Customers fix their tooling to an electric cylinder by this fitting, which closes the front of its hollow rod. With the rod's front face as datum, the tooling's shoulder plane is 8 mm ahead, followed by a thread M10 x 1.25, 22 mm long. The rod is 20 mm outside and tapped M16 x 1, 20 mm deep; inside it a turning screw comes within 21 mm of the datum. During assembly a bush of 20.06 mm bore is slid on over the fitting. It carries 3,200 N both ways and 98 N across its tip, is tightened to 30 Nm, and must be held by a 17 mm spanner while a nut is tightened against the tooling. Make 400 a year, for indoor machines.

All of it is round except the spanner grip, so I turn it from both sides in free-cutting steel, mill the flats and zinc plate it.

The collar is 19.8 mm across, just under the rod, so the bush passes over it. It is 8 mm long to put the shoulder on its plane. Two flats, 17 mm apart, take its front 5 mm, and the last 3 mm stay round to seat on the rod.

The M16 x 1 plug is 18 mm long, which leaves 3 mm to the screw inside. A 2 mm relief behind each thread lets both seat against their shoulders.

The stud's relief, 8.2 mm in diameter, is the weakest section. Thrust gives 3,200 / 52.8 = 61 MPa. The side load gives 98 × 22 / 54 = 40 MPa. The sum, about 100 MPa, is modest for this steel. The tip has a 0.9 mm chamfer to start the nut, and a centre.

CAD program (build123d, mm):

```python
"""Rod end."""

from build123d import *

LEAD_IN, EDGE = 0.5, 0.3
RELIEF_W, RELIEF_UNDER = 2, 1.4  # thread reliefs
PLUG_THREAD = 16
PLUG_L = 18
STUD_D = 10
STUD_L = 22
STUD_CHAMFER, CENTRE_D = 0.9, 3
STUD_RELIEF_D = 8.2
COLLAR_D = 19.8
COLLAR_L = 8
COLLAR_AF = 17
FLAT_L = 5
UP = (Align.CENTER, Align.CENTER, Align.MIN)


def boss(d, z0, z1, mode=Mode.ADD):
    with Locations((0, 0, (z0 + z1) / 2)):
        Cylinder(d / 2, abs(z1 - z0), mode=mode)


def rims(part, *circles):
    """The round edges about the axis, each given as (diameter, z)."""
    return [e for e in part.edges().filter_by(GeomType.CIRCLE) for d, z in circles
            if abs(e.radius - d / 2) < 1e-4 and (e.arc_center - Vector(0, 0, z)).length < 1e-4]


tip = -COLLAR_L - STUD_L
with BuildPart() as end:
    boss(COLLAR_D, 0, -COLLAR_L)
    boss(STUD_RELIEF_D, -COLLAR_L, -COLLAR_L - RELIEF_W)
    boss(STUD_D, -COLLAR_L - RELIEF_W, tip)
    boss(PLUG_THREAD - RELIEF_UNDER, 0, RELIEF_W)
    boss(PLUG_THREAD, RELIEF_W, PLUG_L)
    chamfer(rims(end, (COLLAR_D, -COLLAR_L), (PLUG_THREAD, PLUG_L)), LEAD_IN)
    chamfer(rims(end, (COLLAR_D, 0)), EDGE)
    chamfer(rims(end, (STUD_D, tip)), STUD_CHAMFER)
    with Locations((0, 0, tip)):
        Cone(CENTRE_D / 2, 0, CENTRE_D / 2, align=UP, mode=Mode.SUBTRACT)
    with Locations((0, 0, -COLLAR_L)), PolarLocations(COLLAR_AF, 2):
        Box(COLLAR_AF, COLLAR_D, FLAT_L, align=UP, mode=Mode.SUBTRACT)

result = end.part
```
